Output shaft for a micro servo. Let its lower end be z = 0.

From the bottom it carries a hardened steel gear wheel 3 mm thick, a stop plate 1.5 mm thick and a 0.2 mm shim. Above them is a ball bearing of 4 mm bore, from z 4.7 to 6.7, all fitted from below. Wheel and plate must turn with the shaft. A hardened 1.5 mm spindle is pressed up into the lower end, on the axis, and needs at least 4 mm of grip.

The shaft leaves the housing through a 5.1 mm hole that ends at z 7.6. Above that it takes standard 25-tooth, 4.9 mm servo horns with an M2 screw on the axis. Nothing may stand higher than z 12.5.

Loads: 0.59 N m at stall, 29 N sideways near the top, 50 N downwards when a horn is fitted. Cost matters at 100,000 a year.

Cutting 25 fine teeth on every shaft would be the dearest step. Drawn spline rod in C360 brass already has them, so the shaft is sawn from rod and the teeth are turned away where they are not wanted.

The top 2.85 mm keeps the spline, ending at z 11.1. Below it the teeth are turned down to a 4.8 mm collar, the bearing's upper shoulder, with a small relief groove, then the 4 mm journal. The corner of the bearing's inner ring is rounded by 0.1 to 0.2 mm, so a smooth 4.3 mm collar, only 0.15 mm above the journal, would leave it hardly any flat face to rest on. At 4.8 mm the collar stands 0.4 mm above the journal; the stumps of the teeth carry the ring on at least 0.2 mm of its flat face, and clear the 5.1 mm hole by 0.15 mm all round.

The lowest 4.7 mm is milled to a 3.2 mm square, one drive for both wheel and plate. Counted as a 3.2 mm round with a 1.48 mm bore, it sees 590 N mm / 6.1 mm³, about 100 MPa in shear, which brass carries.

The spindle's seat is 1.48 mm for a 0.02 mm press, and a round broach sizes it. It runs up into the horn screw's hole, which has 4.5 mm of M2 thread.

CAD program (CadQuery, mm):

```python
"""Output shaft, built with its lower end at z = 0. SPLINE_TOP and the names in _Z are heights above the servo's base."""

import math
import cadquery as cq

LEAD_IN = 0.3
BOTTOM_FACE = 0.5
CENTRE_FACE = 1.2
TOP_FACE = 1.2
OUTPUT_FACE = 3
WHEEL_GAP = 0.35  # between wheels that overlap
PRESS = 0.02  # interference of the spindle
BOTTOM_Z = 14.85
CENTRE_Z = BOTTOM_Z + BOTTOM_FACE + WHEEL_GAP
TOP_Z = CENTRE_Z + CENTRE_FACE + WHEEL_GAP
OUTPUT_Z = TOP_Z + TOP_FACE + WHEEL_GAP
CAM_Z = OUTPUT_Z + OUTPUT_FACE
CAM_L = 1.5
SHIM_T = 0.2
BEARING_BORE = 4
BEARING_W = 2
BEARING_Z = CAM_Z + CAM_L + SHIM_T
SPINDLE_D = 1.5
SPLINE_TEETH = 25
SPLINE_D = 4.9
SPLINE_ROOT = 4.4
SPLINE_LAND = 0.12
SPLINE_TOP = 29.9
SPLINE_L = 2.85
SPLINE_ROUND = 0.5
SPLINE_TAPER = 0.4
JOURNAL_D = BEARING_BORE  # k5
COLLAR_D = 4.8  # over the stumps of the teeth, which reach past the rounded corner of the bearing's ring
RELIEF_W = 0.5
RELIEF_D = 3.85
DRIVE_SQUARE = 3.2
HORN_THREAD = 2
HORN_PITCH = 0.4
HORN_THREAD_L = 4.5
HORN_DRILL_L = 5.6
HORN_SINK = 2.4
SHAFT_L = SPLINE_TOP - OUTPUT_Z
DRIVE_L = BEARING_Z - OUTPUT_Z


def polar(radius, angle):
    return radius * math.cos(math.radians(angle)), radius * math.sin(math.radians(angle))


def spline_section():
    """Corners of the 25T servo spline."""
    pitch, land = 360 / SPLINE_TEETH, math.degrees(SPLINE_LAND / SPLINE_D)
    tooth = [(SPLINE_ROOT, land / 2 - pitch / 2), (SPLINE_D, -land), (SPLINE_D, land), (SPLINE_ROOT, pitch / 2 - land / 2)]
    return [polar(d / 2, 90 + k * pitch + angle) for k in range(SPLINE_TEETH) for d, angle in tooth]


shoulder = DRIVE_L + BEARING_W
spline_foot = SHAFT_L - SPLINE_L
journal_r, tip_r = JOURNAL_D / 2, SPLINE_D / 2
shaft = (
    cq.Workplane("XZ")
    .polyline([
        (0, 0), (journal_r - LEAD_IN, 0), (journal_r, LEAD_IN), (journal_r, shoulder - RELIEF_W), (RELIEF_D / 2, shoulder - RELIEF_W),
        (RELIEF_D / 2, shoulder), (COLLAR_D / 2, shoulder), (COLLAR_D / 2, spline_foot), (tip_r, spline_foot + SPLINE_TAPER),
        (tip_r, SHAFT_L), (0, SHAFT_L),
    ])
    .close()
    .revolve(360, (0, 0, 0), (0, 1, 0))
    .edges(">Z")
    .fillet(SPLINE_ROUND)
)
shaft = shaft.intersect(cq.Workplane("XY").polyline(spline_section()).close().extrude(SHAFT_L))

# Square for the wheel and the cam
shaft = shaft.cut(cq.Workplane("XY").circle(tip_r).rect(DRIVE_SQUARE, DRIVE_SQUARE).extrude(DRIVE_L))

# Thread for the horn screw, and the spindle's seat
core_r = (HORN_THREAD - HORN_PITCH) / 2
drill_point = cq.Solid.makeCone(
    core_r, 0, core_r * math.tan(math.radians(20)), cq.Vector(0, 0, SHAFT_L - HORN_DRILL_L), cq.Vector(0, 0, -1)
)
shaft = (
    shaft
    .faces(">Z").workplane(origin=(0, 0, SHAFT_L))
    .cskHole(HORN_THREAD, HORN_SINK, 90, depth=HORN_THREAD_L)
    .faces(">Z").workplane(origin=(0, 0, SHAFT_L))
    .hole(2 * core_r, HORN_DRILL_L)
    .cut(cq.Workplane(obj=drill_point))
    .faces("<Z").workplane(origin=(0, 0, 0))
    .cskHole(SPINDLE_D - PRESS, SPINDLE_D + LEAD_IN, 90, depth=SHAFT_L)
)

result = shaft
```
